Please design an intermediate gear shaft for a cutter drive. Zero is the front face of its rear bearing, and z runs forward.

- **Rear bearing:** 6208 (40 x 80 x 18 mm), z = -18 to 0.
- **Driven wheel:** a loose gear, bore 40 mm, z = 0 to 70, with a key 12 x 50 mm. Its teeth are at z = 20 to 70, pitch diameter 152 mm.
- **Output:** the shaft drives a spur gear of module 4 with 43 teeth, 60 mm wide, at z = 100 to 160. The centres are 120 mm apart.
- **Front bearing:** NJ205 (25 x 52 x 15 mm), z = 190 to 205. It is fitted to the shaft first and then slides into its housing, which is open to z = 209.

The shaft passes on 319 N m and reaches about 400 rpm. With both tooth forces in line, the front bearing takes 7.9 kN. Oil is sprayed on the gears. Annual quantity is 30.

At 120 mm centres the mate with 43 teeth needs a pinion of 2 x 120 / 4 - 43 = 17 teeth. Its root diameter is 58 mm. A loose pinion on a keyed 40 mm seat would have only 29 - 23.3 = 5.7 mm of steel over the keyway, so I cut the teeth into the shaft itself. They are 64 mm wide, 2 mm more than the mate on each side, so that its full width stays in use.

A 50 mm collar behind the pinion is the stop for the driven wheel, which sits between it and the rear bearing. In front the shaft steps down to a 32 mm neck, the front bearing's shoulder. The neck has the highest bending stress: 32 x 7900 x 35.5 / (π x 32³) = 87 N/mm². The pinion's ends have 2 mm fillets where they meet the shaft.

The material is 20MnCr5: turned, keyseated, hobbed, case-hardened for the teeth, then ground between centres.

The part in CadQuery (millimetres):

```python
"""Intermediate shaft: takes the drive from the driven wheel to the gear with 43 teeth. The brief's zero, the front face of the rear bearing, lies at z = -730 here (DRUM_END)."""

import math
import cadquery as cq

SEAT = 0.02  # front bearing's seat as drawn, 0.003 over m5; grind it to m5, 25.008 to 25.017
KEY_WIDTH, KEY_HEIGHT, KEY_DEPTH = 12, 8, 5  # DIN 6885: width, height, depth in shaft
KEY_CORNER, SHOULDER_RADIUS = 0.6, 2  # the first is a keyway's radius
RELIEF_WIDTH, RELIEF_DEPTH, RELIEF_RAMP, RELIEF_RADIUS = 2.5, 0.3, 15, 0.6  # DIN 509 E
CENTRE_HOLE = 6
BACKLASH = 0.15
B6208_WIDTH = 18
DRUM_END = -730
ECCENTRIC_END = -540
NJ205_BORE, NJ205_WIDTH = 25, 15
MODULE, TEETH = 4, 17
BULL_Z = (-630, -570)
MIDDLE_Z = (-710, -660)
GEAR_BORE = 40
GEAR_COLLAR = 50
GEAR_KEY = 50
GEAR_JOURNAL = GEAR_BORE + 0.012
LEAD = 1


def polar(radius, angle):
    return radius * math.cos(angle), radius * math.sin(angle)


def tooth_points(module, teeth, backlash):
    """A 20 degree involute tooth on +x as (radius, angle), with the root that follows it and the root fillet that the hob's round tip leaves."""
    pitch, slope, nose = module * teeth / 2, math.radians(20), 0.2 * module
    base, tip, root = pitch * math.cos(slope), pitch + module, pitch - 1.25 * module
    half, sunk = (math.pi * module / 2 - backlash) / (2 * pitch), pitch - root - nose

    def on_involute(r):
        return r, half + math.tan(slope) - slope - math.tan(math.acos(base / r)) + math.acos(base / r)

    def on_fillet(rolled):
        reach = 1 + nose / math.hypot(rolled, sunk)
        x, y = rolled * reach, pitch - sunk * reach
        return math.hypot(x, y), half + (sunk * math.tan(slope) + nose / math.cos(slope) + rolled) / pitch - math.atan(x / y)

    points = [on_fillet(sunk / math.tan(slope) * (k / 4) ** 2) for k in range(5)]
    foot = points[-1][0]
    points += [on_involute(foot + (tip - foot) * (k / 4) ** 1.5) for k in range(1, 5)]
    return [*[(r, -angle) for r, angle in points], (tip, 0), *points[::-1], (root, math.pi / teeth), (root, 2 * math.pi / teeth - points[0][1])]


def gear(module, teeth, z, backlash=BACKLASH):
    tooth = tooth_points(module, teeth, backlash)
    outline = cq.Workplane("XY", origin=(0, 0, z[0])).moveTo(*polar(*tooth[0]))
    for k in range(teeth):
        turn = 2 * math.pi * k / teeth
        for n in range(1, len(tooth), 2):
            (r1, a1), (r2, a2) = tooth[n:n + 2]
            outline = outline.threePointArc(polar(r1, a1 + turn), polar(r2, a2 + turn))
    return outline.close().extrude(z[1] - z[0])


def blend(part, d, z):
    """Rounds the corner where that diameter meets its shoulder."""
    return (
        part.edges("%CIRCLE")
        .filter(lambda edge: math.isclose(edge.radius(), d / 2, abs_tol=1e-4) and abs(edge.Center().z - z) < 0.05)
        .fillet(SHOULDER_RADIUS)
    )


start, end = DRUM_END - B6208_WIDTH, ECCENTRIC_END + NJ205_WIDTH
journal, collar = GEAR_JOURNAL / 2, GEAR_COLLAR / 2
shoulder, seat = (NJ205_BORE + 7) / 2, (NJ205_BORE + SEAT) / 2
mouth, tip = CENTRE_HOLE / 2, CENTRE_HOLE / 2 * math.sqrt(3)
relief_floor = RELIEF_WIDTH - RELIEF_DEPTH / math.tan(math.radians(RELIEF_RAMP))

# A shaft with chamfered edges, centre holes and reliefs at the shoulders of its journals
shaft = (
    cq.Workplane("XZ")
    .moveTo(0, start + tip)
    .lineTo(mouth, start)
    .lineTo(journal - LEAD, start)
    .lineTo(journal, start + LEAD)
    .lineTo(journal, MIDDLE_Z[1] - RELIEF_WIDTH)
    .lineTo(journal - RELIEF_DEPTH, MIDDLE_Z[1] - relief_floor)
    .lineTo(journal - RELIEF_DEPTH, MIDDLE_Z[1] - RELIEF_RADIUS)
    .tangentArcPoint((RELIEF_RADIUS, RELIEF_RADIUS))
    .lineTo(collar - LEAD, MIDDLE_Z[1])
    .lineTo(collar, MIDDLE_Z[1] + LEAD)
    .lineTo(collar, BULL_Z[1] - LEAD)
    .lineTo(collar - LEAD, BULL_Z[1])
    .lineTo(shoulder, BULL_Z[1])
    .lineTo(shoulder, ECCENTRIC_END - LEAD)
    .lineTo(shoulder - LEAD, ECCENTRIC_END)
    .lineTo(seat - RELIEF_DEPTH + RELIEF_RADIUS, ECCENTRIC_END)
    .tangentArcPoint((-RELIEF_RADIUS, RELIEF_RADIUS))
    .lineTo(seat - RELIEF_DEPTH, ECCENTRIC_END + relief_floor)
    .lineTo(seat, ECCENTRIC_END + RELIEF_WIDTH)
    .lineTo(seat, end - LEAD)
    .lineTo(seat - LEAD, end)
    .lineTo(mouth, end)
    .lineTo(0, end - tip)
    .close()
    .revolve(360, (0, 0, 0), (0, 1, 0))
)

# A pinion's face is wider than its wheel's
pinion_z = (BULL_Z[0] - 2, BULL_Z[1] + 2)
shaft = shaft.union(gear(MODULE, TEETH, pinion_z))
shaft = blend(shaft, GEAR_COLLAR, pinion_z[0])
shaft = blend(shaft, NJ205_BORE + 7, pinion_z[1])

keyseat = (
    cq.Workplane("YZ", origin=(GEAR_BORE / 2 - KEY_DEPTH, 0, (DRUM_END + MIDDLE_Z[1]) / 2))
    .slot2D(GEAR_KEY, KEY_WIDTH, 90)
    .extrude(KEY_HEIGHT)
    .faces("<X")
    .edges()
    .fillet(KEY_CORNER)
)

result = shaft.cut(keyseat)
```
